Between the two load windings of each transformer coil there is an air duct at the front and another at the back. Your part supports the outer winding where it turns the corner of that duct.

Take the coil's axis as datum, with x to the side and y to the front. The inner face is 110 x 148 mm and the outer face 110 x 168, both with 14 mm corner radii. The corner arcs are therefore centred at (41, 60) and (41, 70). The duct is 10 mm deep along the front and closes to nothing at the side. The other three corners mirror this one.

The outer winding is covered aluminium strip, two 9 x 4 mm strips together, pulled taut over the stick. It must keep its corner radius, and its covering must stay whole. The coil is 234 mm high. Air must still rise beside the stick, at hot spots of up to 220 °C.

Four corners a coil and two coils make eight a transformer, or 16,000 a year.

Without support at the corner, the taut strip would cut across it and narrow the duct. The stick fills a 10 mm wide slice of the duct, and its two faces follow those of the duct, so the strip lies on its proper radius.

I set the slice 15° round from the front, not at 45°. At 15° the duct is still 9.4 mm deep. At 45° it has closed to about 5 mm, and a stick there would leave the front of the winding with a longer unsupported span. The section therefore tapers toward the side.

The material is high-temperature glass polyester, thermal class 220, pultruded to this section and sawn to the coil's 234 mm. Turned end for end, the same stick fits the mirrored corners, so one die serves all four. Its long edges have a 1 mm radius to spare the strip's covering.

The model, in build123d:

```python
"""Secondary corner stick."""

from build123d import *

LAYER_TURNS = 21
TURN_PITCH = 10
MARGIN = 12
WINDING_H = LAYER_TURNS * TURN_PITCH
COIL_H = WINDING_H + 2 * MARGIN
BORE = (43, 62, 2)  # half width, half depth and corner radius of the tube's bore
TUBE_WALL = 2
LAYERS = 10
DUCT = 10
STICK_R = 1
SECONDARY_CORNER = (10, 15)


def grown(outline, build, end_duct=0):
    """A coil outline after a further build all round and a duct at front and back."""
    half_w, half_d, radius = outline
    return half_w + build, half_d + build + end_duct, radius + build


SECONDARY_IN = grown(BORE, TUBE_WALL)
OVER_WRAP = grown(SECONDARY_IN, LAYERS)
OUTER_SECONDARY_IN = grown(SECONDARY_IN, LAYERS, DUCT)


def band(inner, outer):
    """The room between two coil outlines."""
    with BuildSketch() as room:
        for (half_w, half_d, radius), mode in ((outer, Mode.ADD), (inner, Mode.SUBTRACT)):
            RectangleRounded(2 * half_w, 2 * half_d, radius, mode=mode)
    return room.sketch


def corner_stick(inner, outer, width, angle):
    """It fills a duct's corner between two outlines, so that the taut turns over it keep their radius. The origin is the coil's axis."""
    half_w, half_d, radius = inner
    across = Pos(half_w - radius, half_d - radius) * Rot(Z=-angle)
    with BuildPart() as stick:
        with BuildSketch() as section:
            add(band(inner, outer))
            with Locations(across):
                Rectangle(width, radius + 2 * DUCT, align=(Align.CENTER, Align.MIN), mode=Mode.INTERSECT)
            fillet(section.edges().filter_by(across.y_axis).vertices(), STICK_R)
        extrude(amount=COIL_H)
    return stick.part


result = corner_stick(OVER_WRAP, OUTER_SECONDARY_IN, *SECONDARY_CORNER)
```
